As a breaker is drawn from its cell, a lever rocks and must release two latches, the trip latch first, and so meets the close latch 0.6 mm of travel later; this cross pin carries the push from the lever to both. Measured from the breaker's middle, the lever is a 5 mm plate whose faces lie 27.5 and 22.5 mm to the left, drilled to suit the pin, while the latches are 6 mm plates centred 37 mm to the left and 30 mm to the right. Releasing the close latch takes at most about 40 N (hook friction of 0.2 × 237 N × 62/89, plus a light return spring); the mechanism is indoors, and 1000 pins a year are required.

The far latch decides this pin. It lies 52.5 mm from the lever's face, so the pin works as a cantilever, and it must be stiff enough for its bending to add little to the 0.6 mm between the two latches.

Round bar of 6 mm bends by 40 × 52.5³/(3 × 210,000 × 63.6) = 0.14 mm there. That only makes the close latch a little later, so the order of release is kept. The stress at the lever is 40 × 52.5/21.2 = 99 MPa, well below the yield of S235, which also welds without preparation.

The length is 75 mm: 73 mm over the outer faces of both latches, and 1 mm more at each end so that neither plate can slip off.

Bright bar comes with a smooth, true surface for the latches to slide on, so sawing is the only work. The pin is zinc plated together with its lever after welding.

The part in CadQuery (millimetres):

```python
"""Discharge pin. It reaches across both latches; z = 0 is the breaker's middle."""

import cadquery as cq

FLAG_X = (-48, -9, 30)
CLOSE_X = FLAG_X[2]
TRIP_PLANE = -37
LINK_T = 6
DISCHARGE_PIN_D = 6

result = (
    cq.Workplane("XY", origin=(0, 0, TRIP_PLANE - LINK_T / 2 - 1))
    .circle(DISCHARGE_PIN_D / 2)
    .extrude(CLOSE_X - TRIP_PLANE + LINK_T + 2)
)
```
